Between the two plates that carry each drive motor there is a 4.3 mm gap. Fill it with a piece that ties the motor to the robot's leg, so that the plates don't hold it alone.

From the axle: the motor can is 15.5 mm in diameter with flats 12 mm apart, above and below. It is pushed through along the axle after your piece is in place. The leg is an upright sheet, 2.7 mm thick, in the plane of the axle, and its lower edge is 7.5 mm above it. Your piece goes in from below. The plates have a radius of 13 mm, and nothing should stand out past them. Stall torque is 0.043 N·m. A worn motor has to come out without breaking the leg. Twenty a year, two to a robot.

I make it a closed sleeve, 3.9 mm thick, so 0.2 mm is left at each plate. At twenty a year it is printed in nylon powder, lying flat.

The opening follows the can with 0.2 mm a side for hot-melt, so the flats carry torque by shape and the glue only fills the gap. Warming it frees the motor.

A notch 3.1 mm wide, open at the top, lets the sleeve slide up over the leg. Its floor is 7.3 mm above the axle and the opening's flat is at 6.2 mm, so a 1.1 mm bridge remains and the ring stays whole. That bridge is the thinnest place. The outer radius is 11.5 mm at the faces and 11.1 mm at the shallow waist between them, which leaves at least 3.1 mm of wall beside the can and keeps the sleeve inside the plates.

The model, in OpenSCAD:

```openscad
// Middle packing. The axle is the Z axis, one face lies at z = 0, and +Y is up; LEG_Z and AXLE_Z are heights above the ground.

$fn = 96;

PLY = 2.7;  // bamboo plywood
WHEEL_D = 70;
AXLE_Z = WHEEL_D / 2;
BOND = 0.2;  // the prints are bedded in hot-melt, which hot air lets go again
LEG_Z = 42.5;
RING_X = [47.5, 54.5];
PACK_R = 11.5;
CAN_D = 15.5;
MOTOR_FLATS = 12;

thick = RING_X[1] - RING_X[0] - PLY - 2 * BOND;
hollow = 0.4;  // depth of the groove round the rim
hollow_r = (pow(thick / 2, 2) + pow(hollow, 2)) / (2 * hollow);
hollow_steps = 24;
eps = 0.01;

// A circle with a flat above and below.
module motor_outline(d, flats, play = 0) {
    intersection() {
        circle(d / 2 + play);
        square([2 * d, flats + 2 * play], center = true);
    }
}

// Where the frame's leg passes through the packing.
module leg_notch() {
    width = PLY + 2 * BOND;
    translate([-width / 2, LEG_Z - AXLE_Z - BOND])
        square([width, PACK_R]);
}

// Half section of the disc, with its hollow rim.
module rim_profile() {
    half_angle = asin(thick / 2 / hollow_r);
    polygon(concat(
        [[0, 0]],
        [for (i = [0 : hollow_steps])
            let (a = half_angle * (2 * i / hollow_steps - 1))
            [PACK_R - hollow + hollow_r * (1 - cos(a)),
             thick / 2 + hollow_r * sin(a)]],
        [[0, thick]]
    ));
}

module middle() {
    difference() {
        rotate_extrude() rim_profile();
        translate([0, 0, -eps])
            linear_extrude(thick + 2 * eps) {
                motor_outline(CAN_D, MOTOR_FLATS, BOND);
                leg_notch();
            }
    }
}

middle();
```
